Where a servo's lead leaves its case, a tug must not reach the soldered joints and a sharp bend must not break the cores. Datum: centre of the lead at the case's outer end face, x outward, z up.

- Lead: three cores of 1.2 mm lying side by side, 3.6 mm wide in all.
- Case wall: 1.2 mm thick, with a notch 5.2 mm wide and its floor at z = -1.1. The notch is open at the top until the upper case closes it at z = 1.9.
- Inside: the floor is at z = -1.5, and a circuit board's edge stands at x = -2.5.
- Outside: the servo's underside is at z = -2.7, and nothing may hang below it.
- It is fitted with the lead already soldered, without tools or glue.
- Outdoor use, -20 to +60 °C, 50,000 a year.

The relief must grip the lead and flex with it, so I mould TPU directly over the three cores; it bonds to them if their insulation is PVC. A separate sleeve would need a clamp.

Pull is taken by shape. A neck 5.2 mm wide and 1.25 mm long fills the notch with 0.05 mm of play along the lead. Behind the wall is a keeper, 7 mm wide and 0.9 mm thick, which can't pass the notch and stops about 0.35 mm short of the board. Outside, a 7 × 4.1 mm collar stops a push inward and covers the notch. The notch slides over the neck as the case is closed, and the upper case traps it.

Beyond the collar the body tapers from 5.8 × 3 mm to 5 × 2.2 mm and ends 6.6 mm from the case. It gets softer toward its tip, which spreads a bend along the lead. The collar's lower edge is at z = -2.05, above the servo's underside.

The model, in FreeCAD:

```python
"""Strain relief."""

import math

import FreeCAD as App
import Part
from FreeCAD import Vector

LOWER_SEAM = 4.6
EDGE_R = 0.5
WALL = 1.2
SLIP = 0.05
LEAD_Z = 2.7
CORE_D = 1.2
RELIEF_L, RELIEF_ROOT, RELIEF_TIP = 6.6, (5.8, 3), (5, 2.2)
COLLAR_L, COLLAR_W, COLLAR_H = 1.5, 7, 4.1
NECK_W, NECK_Z, KEEPER_L, KEEPER_Z = 5.2, 1.6, 0.9, 1.25


def rounded_rectangle(x, width, height):
    """A wire across the X axis at x, centred on it, with corners of EDGE_R."""
    y, z = width / 2, height / 2
    a, b = y - EDGE_R, z - EDGE_R
    m = EDGE_R * math.sqrt(0.5)
    curves = [
        Part.Arc(Vector(x, y, b), Vector(x, a + m, b + m), Vector(x, a, z)),
        Part.LineSegment(Vector(x, a, z), Vector(x, -a, z)),
        Part.Arc(Vector(x, -a, z), Vector(x, -a - m, b + m), Vector(x, -y, b)),
        Part.LineSegment(Vector(x, -y, b), Vector(x, -y, -b)),
        Part.Arc(Vector(x, -y, -b), Vector(x, -a - m, -b - m), Vector(x, -a, -z)),
        Part.LineSegment(Vector(x, -a, -z), Vector(x, a, -z)),
        Part.Arc(Vector(x, a, -z), Vector(x, a + m, -b - m), Vector(x, y, -b)),
        Part.LineSegment(Vector(x, y, -b), Vector(x, y, b)),
    ]
    return Part.Wire([c.toShape() for c in curves])


def lead_way():
    """The section of the flat lead that the strain relief is moulded over."""
    r = CORE_D / 2
    y = 3 * CORE_D / 2 - r
    curves = [
        Part.LineSegment(Vector(0, -y, -r), Vector(0, y, -r)),
        Part.Arc(Vector(0, y, -r), Vector(0, y + r, 0), Vector(0, y, r)),
        Part.LineSegment(Vector(0, y, r), Vector(0, -y, r)),
        Part.Arc(Vector(0, -y, r), Vector(0, -y - r, 0), Vector(0, -y, -r)),
    ]
    return Part.Face(Part.Wire([c.toShape() for c in curves]))


top = COLLAR_H / 2
collar = Part.Face(rounded_rectangle(0, COLLAR_W, COLLAR_H)).extrude(Vector(COLLAR_L, 0, 0))
rims = [e for e in collar.Edges
        if abs(e.CenterOfMass.x) < 1e-4 or abs(e.CenterOfMass.x - COLLAR_L) < 1e-4]
collar = collar.makeFillet(0.3, rims)

sleeve = Part.makeLoft([rounded_rectangle(COLLAR_L, *RELIEF_ROOT),
                        rounded_rectangle(RELIEF_L, *RELIEF_TIP)], True, False)
sleeve = sleeve.makeFillet(0.2, [e for e in sleeve.Edges if abs(e.CenterOfMass.x - RELIEF_L) < 1e-4])

# The neck in the case's notch and the keeper behind the wall
neck = Part.makeBox(WALL + SLIP, NECK_W, LOWER_SEAM - NECK_Z,
                    Vector(-WALL - SLIP, -NECK_W / 2, NECK_Z - LEAD_Z))
keeper_h = LEAD_Z + top - KEEPER_Z
keeper = Part.Face(rounded_rectangle(-WALL - SLIP - KEEPER_L, COLLAR_W, keeper_h))
keeper = keeper.extrude(Vector(KEEPER_L, 0, 0))
keeper.translate(Vector(0, 0, top - keeper_h / 2))

relief = collar.multiFuse([sleeve, neck, keeper]).removeSplitter()

lead = lead_way().extrude(Vector(4 * RELIEF_L, 0, 0))
lead.translate(Vector(-2 * RELIEF_L, 0, 0))

result = relief.cut(lead)
Part.show(result)
```
